Needed: one small mount a year, to hold a hook under the end of a plastic arm at the front of our ROV.

Datum: the middle of the arm's front edge, on its underside. The arm is 44.4 mm wide and has two upright M4 screws, 25.4 mm apart, 11.1 mm behind that edge. Their nuts and washers, 9 mm across and 3.7 mm high, go underneath, and the screws end 3.6 mm below the nuts.

The hook's shank is an M6 threaded rod. It runs level, straight forward, on the centre line and 16 mm below the arm. A nut on each side of your piece holds it, with a 12 mm washer behind. The front nut sits in line with the arm's edge.

A prop of 0.5 kg hangs in the hook, 54 mm ahead of the arm's edge. Fingers come near it, and it lives in pool water.

The piece joins a level face to an upright one, which is what an angle is. I saw 44.4 mm, the arm's width, from 25.4 x 25.4 x 3.2 mm aluminium 6061-T6, drill it in a jig and tumble it to take the edges off for fingers.

The level leg has two 4.5 mm holes, 11.1 mm from the heel, so the upright leg stands flush with the arm's front edge. The upright leg has one 6.5 mm hole, 16 mm down, for the hook. The hook's washer then clears the M4 nuts above it by 3.1 mm and the screws' ends beside it by 4.7 mm, and its edge lies 3.4 mm from the leg's lower end.

The prop's 5 N at 54 mm gives 270 N mm. Across the hole the leg has 37.9 x 3.2 mm, a section modulus of 65 mm³, so it sees about 4 MPa.

The part in CadQuery (millimetres):

```python
"""Hook bracket, drawn upside down.

The origin is the middle of the arm's front edge, on its underside. Y runs back under the arm and Z runs down, so PORT and UP below are the drawing's directions, not the vehicle's.
"""

import cadquery as cq

PORT = (0, 1, 0)
UP = (0, 0, 1)
SIDES = (-1, 1)
leg, wall = 25.4, 3.2  # 1 x 1 x 1/8 inch angle
pitch = 25.4  # between the two screws
gauge = 16  # from the heel to the hook's hole
screw_hole = 4.5
top_bar_x = -2 * pitch
bottom_bar_x = -3 * pitch
heave_bar_x = (top_bar_x + bottom_bar_x) / 2
bracket_gauge = top_bar_x - heave_bar_x - wall / 2
bar_end = 9.5
hook_arm_w = pitch + 2 * bar_end
hook_hole = 6.5
screw_pair = [s * pitch / 2 for s in SIDES]

length = hook_arm_w

arm_plane = cq.Plane(origin=(0, 0, 0), xDir=(1, 0, 0), normal=UP)
hook_plane = cq.Plane(origin=(0, 0, 0), xDir=(-1, 0, 0), normal=PORT)

bar = (
    cq.Workplane("YZ")
    .polyline([(0, 0), (leg, 0), (leg, wall), (wall, wall), (wall, leg), (0, leg)])
    .close()
    .extrude(length / 2, both=True)
)
screw_holes = (
    cq.Workplane(arm_plane)
    .pushPoints([(x, bracket_gauge) for x in screw_pair])
    .circle(screw_hole / 2)
    .extrude(wall)
)
hook_holes = cq.Workplane(hook_plane).center(0, gauge).circle(hook_hole / 2).extrude(wall)

result = bar.cut(screw_holes).cut(hook_holes)
```
